- Two of these carry the swinging brush deck of a 49 kg floor robot, one at each end of the deck: 3,000 a year.
- Datum: the pivot axis, where it leaves the hanger's face toward the deck.
- Pivot: an M5 screw through the hanger, with a lock nut 8 across flats and 6.2 high on the side away from the deck.
- Chassis: flat underside 32 mm above the axis, with two M4 threads 15 mm outward from the datum face and 6 mm either side of the axis. Screws go in from below.
- Load when the deck is raised: 70 N downward, acting 3 mm from the datum face toward the deck.
- Load when the deck snags: up to 290 N fore and aft, the most the tyres can push.
- Dust and floor dirt, indoors.

An angle does this job: one leg down to the pivot and one flat under the chassis. I cut it from 3 mm S235, bend it once, tumble it and zinc plate it.

The snag load decides the width. 290 N acting 29 mm below the foot bends the 24 mm wide leg edgewise: 8,400 / 288 = 29 MPa. The raised deck bends the foot at its screws, where the holes leave 15 mm of width: 70 x 18 / 22.5 = 56 MPa. Both are low for this steel.

The twist in the foot is not. Past the bend, the snag load twists the foot on its way to the screws: 290 x 30.5 = 8,850 N mm, and 8,850 / 66 = 134 MPa in shear. S235 yields at about 136, so the hardest snag takes the foot's surface to its limit. The whole section gives way only at about 14,000 N mm, so the pivot stays in place, but a heavier robot would need a thicker hanger.

The foot runs out to 22 mm. The lock nut ends 9.2 mm from the datum face and the M4 heads begin at about 11 mm, so a key reaches them past the nut.

The pivot hole is 5.2 mm for a close fit on the M5 screw, with 6.4 mm of steel left below it. The part is symmetrical fore and aft, so one part serves both ends, turned round.

The model, in FreeCAD:

```python
"""Deck hanger."""

import math

import FreeCAD as App
import Part
from FreeCAD import Vector

BASE_Z = 112
HEAVY = 3
BEND_R = 2
PIVOT_Z = 80
HANGER_FEET = [(15, y) for y in (-6, 6)]
M4 = 4.5

top = BASE_Z - PIVOT_Z - HEAVY / 2

# Section of a bent strip with a square bend; top is the middle line of its upper leg.
inner = max(HEAVY, BEND_R)
outer = inner + HEAVY
upper = top + HEAVY / 2
lower = top - HEAVY / 2
bend = Vector(outer, -12, upper - outer)
diagonal = Vector(-math.sqrt(0.5), 0, math.sqrt(0.5))

a = Vector(0, -12, -9)
b = Vector(0, -12, bend.z)
c = Vector(bend.x, -12, upper)
d = Vector(22, -12, upper)
e = Vector(22, -12, lower)
f = Vector(bend.x, -12, lower)
g = Vector(HEAVY, -12, bend.z)
h = Vector(HEAVY, -12, -9)

section = Part.Wire([
    Part.LineSegment(a, b).toShape(),
    Part.Arc(b, bend + diagonal * outer, c).toShape(),
    Part.LineSegment(c, d).toShape(),
    Part.LineSegment(d, e).toShape(),
    Part.LineSegment(e, f).toShape(),
    Part.Arc(f, bend + diagonal * inner, g).toShape(),
    Part.LineSegment(g, h).toShape(),
    Part.LineSegment(h, a).toShape(),
])
hanger = Part.Face(section).extrude(Vector(0, 24, 0))

hanger = hanger.cut(Part.makeCylinder(5.2 / 2, HEAVY, Vector(0, 0, 0), Vector(1, 0, 0)))
for x, y in HANGER_FEET:
    hanger = hanger.cut(Part.makeCylinder(M4 / 2, 2 * HEAVY, Vector(x, y, top - HEAVY)))

result = hanger
Part.show(result)
```
